Please design the upper lengthwise member of a small vehicle's welded frame. There is one on each side, 100 a year in all.

Datum is its front end; the frame's end planes are 1,959 apart. Three posts, 40 wide and 60 fore and aft, meet it from below, centred at 30, 1,022 and 1,929. Deck panels lie on its top. M6 screws come down on its centre line at 192, 287, 977, 1,667 and 1,885, and on the right side also at 87 and 155. Only the top is accessible once the frame is welded.

The front panel's inner face is 10 ahead of the front end, the rear panel's is at the rear end. Both bend into the deck with a 45 inside radius.

A hopper presses down with up to 2.2 kN at 407. The frame works outdoors.

The rail has to span the posts, carry the hopper's pad and hold screws from one side only.

I saw it from 60 × 40 × 2.5 tube in S235, 60 high, so its width matches the posts. As a simple beam between the first two posts it sees 2,200 × 377 × 615 / 992 = 514 N·m. With a section modulus of 7.4 cm³ that is 69 MPa, low enough for the thin wall.

A square end would run into the panels' bends. Both ends are therefore cut at 45°: the underside keeps the full 1,959, and the top is 60 shorter at each end.

The 2.5 wall is too thin for a useful M6 thread, so the top has countersunk seats for rivet nuts, 9 through and 11 across, and the panels lie flat. I drill all seven in every rail. One part then fits both sides, and two holes on the left stay empty.

The model, in build123d:

```python
"""Top rail. It lies along z, 40 wide in x and 60 high in y; +z points to the front and +y up.
The origin is on the tube's axis at mid-length. FRAME_Y and the screws' places count from the front panel's outer face, 13 ahead of the rail's front end."""

from build123d import *

BODY_L = 1975
PANEL_T = 3
TUBE_H, TUBE_W, TUBE_WALL, SIDE_WALL = 60, 40, 3, 2.5  # rails and posts have the thinner wall
PLATE_T = 10
FRAME_Y = (PANEL_T + PLATE_T, BODY_L - PANEL_T)
DECK_SCREW_YS, NOSE_SCREW_Y, TAIL_SCREW_Y = (300, 990, 1680), 205, 1898
STAY_SCREW_YS = (100, 168)
NUT_HOLE = 9
NUT_HEAD = 11
UP = (0, 0, 1)
BACK = (0, 1, 0)
SIDES = (1, -1)


def at(point, z=UP, x=None):
    """A place with its z axis along z."""
    return Plane(point, x_dir=x or ((0, 1, 0) if abs(Vector(z).normalized().X) > 0.9 else (1, 0, 0)), z_dir=z).location


def nut_seats(places):
    """Countersunk holes for rivet nuts in a tube's wall."""
    with Locations(*places):
        CounterSinkHole(NUT_HOLE / 2, NUT_HEAD / 2, TUBE_WALL, 90)


def box_section(w, h, wall=TUBE_WALL):
    with BuildSketch() as section:
        RectangleRounded(w, h, wall + 2)
        RectangleRounded(w - 2 * wall, h - 2 * wall, 2, mode=Mode.SUBTRACT)
    return section.sketch


RAIL_L = FRAME_Y[1] - FRAME_Y[0]
RAIL_Y = sum(FRAME_Y) / 2
TOP_SCREW_YS = (NOSE_SCREW_Y, *DECK_SCREW_YS, TAIL_SCREW_Y)

with BuildPart() as rail:
    extrude(box_section(TUBE_W, TUBE_H, SIDE_WALL), RAIL_L / 2, both=True)
    for end in SIDES:  # cut back under the panels' radius
        split(bisect_by=Plane((0, -TUBE_H / 2, end * RAIL_L / 2), z_dir=(0, -1, -end)))
    nut_seats([at((0, TUBE_H / 2, RAIL_Y - y), BACK) for y in TOP_SCREW_YS + STAY_SCREW_YS])

result = rail.part
```
